Job: the door of the biggest compartment in a delivery robot's locker, one on each side. It is hinged at the top and opened by hand.

Datum: the door's inner face, mid-width, at the height of the lower rail's top.

- Posts stand at x = ±315. The door closes against the outer face of the lower rail. The upper rail's outer face lies in the same plane; its underside is at 258.
- Two bought hinges, 26 wide, have their pin at height 257, 6 outside the inner face. Their leaves lie on the door's outer face and hold by an M4 screw 12 below the pin. They are made for a 2 mm door and open to 100 degrees.
- A knob goes on at x = 0, height 20, with an M4 screw from inside. The same screw clamps a steel angle that takes the lock's bolt and runs along the lower edge. The angle is also glued to the door along its length.
- Hands pull or press with up to 50 N.
- One hand must lift it easily.
- Orange, with no sharp edges.
- 40 a year.

I keep this door a flat sheet. The steel angle already stiffens the lower edge, so folded rims would add work and get in the way of hinges and angle. In 2 mm aluminium 5052 it weighs 0.627 × 0.259 × 0.002 × 2,680 = 0.87 kg, easy to lift with one hand; steel would be about 2.5 kg.

It is 627 mm wide, which leaves 1.5 mm to each post. The top edge stops 1 mm under the hinge pin, and the lower edge laps 3 mm over the rail, so no gap shows there and no blade slips in from below. At the top a slit of 258 − 256 = 2 mm stays open under the upper rail, and at each post the 1.5 mm; a thin blade can get in there.

Two 5.4 mm holes near the upper corners, at x = ±297.5 and height 245, hold press-in M4 nuts for the hinges. That sets the hinges almost as far apart as they go and steadies the door against twist. A 4.5 mm hole takes the knob's screw. The outline is laser-cut, its edges are broken with a chamfer mill, and then it is powder-coated.

The model, in FreeCAD:

```python
"""Large flap."""

import FreeCAD as App
import Part
from FreeCAD import Vector

CLEAR = {3: 3.4, 4: 4.5, 5: 5.5, 6: 6.6, 8: 9, 10: 11, 12: 13}  # clearance holes by thread
BASE_H = 352
CLINCH_HOLE = 5.4
LOCKER_L = 690
POST, RAIL = 30, 20
POST_Y = (LOCKER_L - POST) / 2
INNER_Y = POST_Y - POST / 2
FOOT_T = 6
POST_Z = BASE_H + FOOT_T
ROW_PITCH, TOP_RAIL_Z, FLOOR_Z = 182, 1202, POST_Z + RAIL
LEVELS = [*(TOP_RAIL_Z - k * ROW_PITCH for k in range(4)), FLOOR_Z]  # the rails' tops, from the ceiling down
FLAP_T = 2
FLAP_GAP = 3
FLAP_LAP = 3
HINGE_IN = 16
HINGE_DROP = RAIL + 1
HINGE_SCREW = 12
KNOB_Z = 20


def grid(xs, ys):
    return [(x, y) for x in xs for y in ys]


def both(size):
    return (-size, size)


def drill(part, d, points):
    """Holes through the sheet at each point."""
    return part.cut([Part.makeCylinder(d / 2, 16, Vector(x, y, -8)) for x, y in points])


RAIL_L = 2 * INNER_Y


def hinge_places(count):
    return both((RAIL_L / count - FLAP_GAP) / 2 - HINGE_IN)


count = 1
row = 3

axis = LEVELS[row] - LEVELS[row + 1] - HINGE_DROP
width = RAIL_L / count - FLAP_GAP
sheet = Part.makeBox(width, axis - 1 + FLAP_LAP, FLAP_T, Vector(-width / 2, -FLAP_LAP, 0))
corners = [e for e in sheet.Edges if e.BoundBox.ZLength > FLAP_T / 2]
sheet = sheet.makeFillet(2, corners)
sheet = drill(sheet, CLINCH_HOLE, grid(hinge_places(count), [axis - HINGE_SCREW]))
sheet = drill(sheet, CLEAR[4], [(0, KNOB_Z)])

result = sheet
Part.show(result)
```
